This is the roof of a garden swing's tilting sunshade, with a hanging edge at front and rear. Take the tilt pivot as the datum, with the roof level.

Two end frames of 16 mm tube stand 885 mm to each side. Each is flat for 60 mm either side of the pivot, 30 above it, then falls at 4 degrees to corners 530 to front and rear. The tube's bends there have a 40 mm radius. Straight bars join the corners.

Side flaps and the bars' sleeves are sewn under your piece, with 12 mm seams. The usual tilt is 10 degrees with the front up, and the front and rear edges should hang plumb then. Their free edges get bias tape. The shade comes off in strong wind. Yearly need: 20,000.

Roof and both hanging edges are cut as one length of outdoor fabric, so no seam has to hold them together where the cloth is pulled over the bars. Laid flat it is about 1.79 × 1.39 m.

The roof is 1,786 mm wide, which brings it flush with the outer faces of the end frames, where the side flaps are sewn on. It follows the frames: flat in the middle, then 4 degrees down each way.

At the front the cloth turns through 96 degrees and at the rear through 76. The difference makes both edges hang plumb at the 10 degree tilt. Each edge is 152 mm deep, with three scallops and two notches 85 deep. Corners are rounded at 70 mm and notches at 16, so that the tape can follow them.

The part in CadQuery (millimetres):

```python
"""Canopy cover. Roof, front valance and rear valance in one length of cloth."""

from math import cos, radians, sin, tan
import cadquery as cq

X = cq.Vector(1, 0, 0)
SIDES = (-1, 1)


def way(angle):
    """A direction in the side view: 0 is to the rear, 90 is up."""
    return cq.Vector(0, cos(radians(angle)), sin(radians(angle)))


END_TUBE = (16, 0.8)
CLOTH = 0.3
LONG_FLAP = (1782, 152, 3, 22, 70, 85, 22, 16)
TILT = 10
END_X = 885
END_R = END_TUBE[0] / 2
END_BEND = 40
BAR_Y = 530
RIDGE_Y, RIDGE_Z, PITCH = 60, 30, 4
BAR_Z = RIDGE_Z - (BAR_Y - RIDGE_Y) * tan(radians(PITCH))
COVER_X = END_X + END_R
ROOF_R = END_R + CLOTH
RIDGE_FOLD, RIDGE_SETBACK = (END_BEND + ROOF_R, -PITCH), END_BEND * tan(radians(PITCH / 2))
ROOF_SLOPE = (BAR_Y - RIDGE_Y) / cos(radians(PITCH)) - RIDGE_SETBACK
ROOF_MOVES = [(ROOF_R, PITCH - TILT - 90), ROOF_SLOPE, RIDGE_FOLD, 2 * (RIDGE_Y - RIDGE_SETBACK), RIDGE_FOLD, ROOF_SLOPE, (ROOF_R, PITCH + TILT - 90)]
VALANCES = [
    cq.Plane(
        origin=cq.Vector(0, s * BAR_Y, BAR_Z) + way(TILT) * (s * (ROOF_R + CLOTH / 2)),
        xDir=X,
        normal=way(180 + TILT),
    )
    for s in SIDES
]


def folded(start, heading, moves, width):
    """Cloth, `width` along x, whose middle runs in the side view by moves: a length, or a fold (inside radius, angle)."""
    section = cq.Workplane("YZ").moveTo(start.y, start.z)
    point, direction = start, heading
    for move in moves:
        if isinstance(move, tuple):
            radius, angle = move[0] + CLOTH / 2, move[1]
            middle = point + way(direction + angle / 4) * (2 * radius * sin(radians(abs(angle) / 4)))
            point = point + way(direction + angle / 2) * (2 * radius * sin(radians(abs(angle) / 2)))
            section = section.threePointArc((middle.y, middle.z), (point.y, point.z))
            direction += angle
        else:
            point = point + way(direction) * move
            section = section.lineTo(point.y, point.z)
    return (
        cq.Workplane(cq.Plane(origin=start, xDir=X, normal=way(heading)))
        .rect(width, CLOTH)
        .sweep(section.wire())
    )


def scalloped(width, depth, count, lean, corner, notch, angle, radius):
    """The outline of a flap, its top edge on the x axis and its free edge scalloped."""
    apex = notch + radius / sin(radians(angle)) - radius
    half = apex * tan(radians(angle))
    edge = [(-width / 2, 0), (lean - width / 2, -depth)]
    for x in (width * (k / count - 0.5) for k in range(1, count)):
        edge += [(x - half, -depth), (x, apex - depth), (x + half, -depth)]
    edge += [(width / 2 - lean, -depth), (width / 2, 0)]
    return (
        cq.Sketch()
        .polygon(edge + edge[:1])
        .vertices(">>Y[1]")
        .fillet(radius)
        .reset()
        .vertices("<Y")
        .fillet(corner)
        .reset()
    )


cover = folded(VALANCES[0].origin, 90 + TILT, ROOF_MOVES, 2 * COVER_X)
for valance in VALANCES:
    flap = (
        cq.Workplane(valance)
        .workplane(offset=-CLOTH / 2)
        .placeSketch(scalloped(*LONG_FLAP))
        .extrude(CLOTH)
    )
    cover = cover.union(flap)

result = cover
```
